- Seals the joint between the suction duct of a floor robot and its removable dust bin.
- Datum: the centre of the bin's port.
- Duct side: a flat seat 80 mm wide, from 11.8 mm below the datum to 10.4 mm above it. The duct's mouth in it is about 72 x 12.6 mm. The gasket is glued to this seat.
- Bin side: a flat wall, parallel to the seat and 2.8 mm from it. The port is 69 x 10.4 mm and flares to 72.6 x 14 mm at the surface.
- Both faces lean 1.5° from upright. The bin slides up and down along this joint each time it is emptied, and must come out with a light pull.
- Pressure across the joint: 1.7 kPa at most.
- Fine dust, room temperature.
- 50,000 a year.

The bin rubs along this seal at every emptying, so it must be soft and slippery. It is EPDM foam with semi-closed cells and a slip film on the bin's side.

The sheet is 4 mm thick. In the 2.8 mm gap it is squeezed by 30%, enough to take up moulding errors. Its pressure there is about 4 kPa, an estimate still to be tested, against 1.7 kPa of air.

The opening is 69 x 10.4 mm, the same as the port; up to 1.6 mm of its edge overhangs the duct's larger mouth. A rim 5 mm wide makes the outside 79 x 20.4 mm, which fits the seat. The port's flare takes 1.8 mm of that width and leaves 3.2 mm in contact with the bin.

With a plain flat outline, rounded 2 mm outside and 1 mm inside, it is cut from sheet on a steel-rule die and needs no mould.

The model, in CadQuery:

```python
"""Inlet gasket, lying flat and not yet squeezed. The origin is the opening's centre on the bin's side; y points up the joint and z toward the duct."""

import cadquery as cq

MOUTH_X = 36
SILL_Z, DUCT_TOP = 18, 30.4
GASKET_T = 4
GASKET_W = 5

INLET = (2 * MOUTH_X - 3, DUCT_TOP - SILL_Z - 2)


def rounded_block(width, height, radius):
    return (
        cq.Workplane("XY")
        .rect(width, height)
        .extrude(GASKET_T)
        .edges("|Z")
        .fillet(radius)
    )


def gasket(width, height):
    return rounded_block(width + 2 * GASKET_W, height + 2 * GASKET_W, 2).cut(
        rounded_block(width, height, 1)
    )


opening = INLET

result = gasket(*opening)
```
